Elastic cords on a glove are hitched to its wrist band, and this part is the post they go round.

- The band is silicone, 1.5 mm thick, with a 4 mm hole. The post is pushed in from the skin side and stays put without tools.
- Against the skin it must be flat and free of edges, since it is worn for hours.
- Outside, one 0.8 mm cord passes round it just above the band and pulls sideways with up to 1.2 N.
- A cap with a 10 mm head closes the top. Its pin, 2.6 across and 2.8 long, is glued into the post.
- 200 a year.

Everything here is small and round, and one face lies on skin, so it is printed in resin with the foot up: supports then never mark that face. The resin has to be a grade rated for long contact with skin, washed and fully cured, because uncured resin can bring on a rash.

The foot is 8 mm across and only 0.7 thick, with its edge rounded by 0.6. The 4 mm neck is 1.6 long for a 1.5 band. Above it a 6 mm collar, 1.5 high, keeps the post in its hole and leaves the 0.8 cord room under the cap. The hole in the band has to stretch by half to let the collar through, which silicone does easily.

The pin's hole is 2.7 across and 2.9 deep, blind, with 0.9 left under it, so no glue reaches the skin. The cord's 1.2 N on a lever of about 2.4 mm gives 2.9 N mm, well under 1 MPa in the hollow neck.

The model, in CadQuery:

```python
"""Stud."""

import cadquery as cq

LEAD_IN = 0.3
BAND_T = 1.5
STUD_COLLAR_D = 6
STUD_COLLAR_L = 1.5
STUD_NECK_D, STUD_FOOT_D, STUD_FOOT_T, CAP_PIN_D, CAP_PIN_L = 4, 8, 0.7, 2.6, 2.8  # the foot lies broad and flat on the skin

# The face on which the cap lies. A sister stud, not built here, has a taller, slanted one that carries a cover sheet.
under, top = -BAND_T / 2 - 0.1, BAND_T / 2 + STUD_COLLAR_L

post = (
    cq.Workplane("XY", origin=(0, 0, under - STUD_FOOT_T))
    .circle(STUD_FOOT_D / 2)
    .extrude(STUD_FOOT_T)
    .faces("<Z")
    .edges()
    .fillet(STUD_FOOT_T - 0.1)
    .faces(">Z")
    .workplane()
    .circle(STUD_NECK_D / 2)
    .extrude(BAND_T / 2 - under)
    .faces(">Z")
    .workplane()
    .circle(STUD_COLLAR_D / 2)
    .extrude(top - BAND_T / 2)
    .faces(">Z")
    .workplane()
    .cskHole(CAP_PIN_D + 0.1, CAP_PIN_D + 2 * LEAD_IN, 90, depth=CAP_PIN_L + 0.1)
)

result = post
```
